- Hollow motor shaft in a robot joint; it drives the gear at up to 4,000 rpm.
- What sits on it, in mm from its gear end:
  - wave generator, bore 22, pressed on: 0 to 14
  - ball bearing 25 x 37 x 7: 18 to 25
  - motor rotor, bore 40, bonded: 26 to 47
  - second bearing, the same size, which locates the shaft: 52 to 59
  - brake hub, bore 25 with two flats 22.5 apart, from 60; it must come off without disturbing the bearings
  - encoder ring, bore 22: 77 to 80.5
- A tube of 16 mm, with a 17 mm collar near the encoder end, passes through and hardly turns.
- Torque 3.5 N m at peak; the gear pulls the shaft toward its own end with about 230 N.
- 240 a year.

Fits decide this shaft, not strength: at the gear seat, 3.5 N m makes only 3,500 / 1,170 = 3 MPa. It is turned from tempered 42CrMo4 bar, and its five seats are ground.

The bore is 18 mm, which leaves 0.5 mm round the tube's collar. Diameters step down toward both ends, so each piece slides on from its own side. The gear seat is 0.04 mm over 22 for the press fit, and the bearing seats 0.011 over 25. In the middle a drum of 39.94 mm carries the rotor, with a shoulder to stop it.

Behind the second bearing a groove, 23.9 mm across and 1.3 wide, takes a 25 x 1.2 circlip. It passes the gear's pull into that bearing with 0.05 mm of end play. Two milled flats, 22.44 mm apart, drive the brake, which slides off over the smaller encoder seat.

CAD program (FreeCAD, mm):

```python
"""Medium rotor shaft. Its gear end lies at z = 52.1, and z runs toward the encoder end."""

import math
import FreeCAD as App
import Part
from FreeCAD import Vector

LEAD = 0.4  # lead-in chamfer
BOND = 0.06  # play of a bonded seat, and of the brake's hub, which slides
SNUG = 0.011
WAVE_GAP = 1
RUNNING = 0.02  # play of the encoder ring on its seat
SHIM = 0.15

RING_T = 3.5
READER = (3.6, 7, 2)
READ_GAP = 0.5

# DIN 471 25 x 1.2, and its end play behind the rear rotor bearing
CIRCLIP_T = 1.2
CIRCLIP_GROOVE = 23.9
CIRCLIP_SLOT = 1.3
CIRCLIP_PLAY = 0.05

ball = (25, 37, 7)
seat_d = 22
tight = 0.04
flats = 22.5
ring_bore = 22
shaft_bore = 18
brake_foot = 3
standoff = 24
pilot_h = 2
bearing = (50, 80, 13)
wall = 7
disc = 8
cup = 23.8
spline_w = 14
plate = 6
stack = 21
coils = 29
rotor_bore = 40

# Stations along z, inward from the housing's front face
z_disc = wall + bearing[2]
z_cup = z_disc + disc + 2 * SHIM
z_spline = z_cup + cup
z_plate = z_spline + spline_w
z_washer = z_plate + pilot_h + 1
z_front_ball = z_washer + WAVE_GAP
z_motor = z_plate + plate
z_coils = z_motor + 2
z_stack = z_coils + (coils - stack) / 2
z_rear_ball = z_coils + coils + 1
z_brake = z_rear_ball + ball[2] + 1
z_board = z_brake + brake_foot + standoff
z_output_ring = z_board - READER[2] - READ_GAP - RING_T
z_motor_ring = z_output_ring - READ_GAP - RING_T


def broken(corners):
    """A closed outline in which each corner (r, z, size) is chamfered."""
    outline = []
    for before, here, after in zip(corners[-1:] + corners, corners, corners[1:] + corners[:1]):
        for other in (before, after) if len(here) > 2 else ():
            share = here[2] / math.dist(here[:2], other[:2])
            outline.append((here[0] + (other[0] - here[0]) * share, here[1] + (other[1] - here[1]) * share))
        outline += [here] if len(here) == 2 else []
    return outline


def spun(corners):
    """An outline (r, z) revolved about z."""
    points = [Vector(r, 0, z) for r, z in broken(corners)]
    face = Part.Face(Part.makePolygon(points + points[:1]))
    return face.revolve(Vector(0, 0, 0), Vector(0, 0, 1), 360)


# The circlip takes the gear's pull on the rotor into the rear bearing
back = z_rear_ball + ball[2] + CIRCLIP_PLAY + CIRCLIP_T
front = back - CIRCLIP_SLOT
floor = CIRCLIP_GROOVE / 2

# The ground seats: wave generator, both ball bearings, the brake's hub, and the encoder ring, whose shoulder ends the brake's seat
seat = (seat_d + tight) / 2
ball_seat = (ball[0] + SNUG) / 2
hub = (ball[0] - BOND) / 2
ring = (ring_bore - RUNNING) / 2

bore = shaft_bore / 2
drum = (rotor_bore - BOND) / 2
collar = ball[0] / 2 + 1.3
lead = 0.3
z1 = z_front_ball + ball[2]
z2 = z_stack + stack
end = z_motor_ring + RING_T

shaft = spun([
    (bore, z_spline),
    (seat, z_spline, 0.3),
    (seat, z_plate),
    (ball_seat, z_plate, lead),
    (ball_seat, z1),
    (collar, z1),
    (collar, z_stack),
    (drum, z_stack, LEAD),
    (drum, z2),
    (drum + 1.5, z2),
    (drum + 1.5, z2 + 2, LEAD),
    (collar, z2 + 2),
    (collar, z_rear_ball),
    (ball_seat, z_rear_ball),
    (ball_seat, front),
    (floor, front),
    (floor, back),
    (hub, back),
    (hub, z_motor_ring, lead),
    (ring, z_motor_ring),
    (ring, end, 0.2),
    (bore, end),
])

# Flats for the brake's hub
shaft_flats = flats - BOND
depth = flats - shaft_flats / 2
length = z_motor_ring - z_brake
for y in (shaft_flats / 2, -flats):
    shaft = shaft.cut(Part.makeBox(2 * flats, depth, length, Vector(-flats, y, z_brake)))

result = shaft.removeSplitter()
Part.show(result)
```
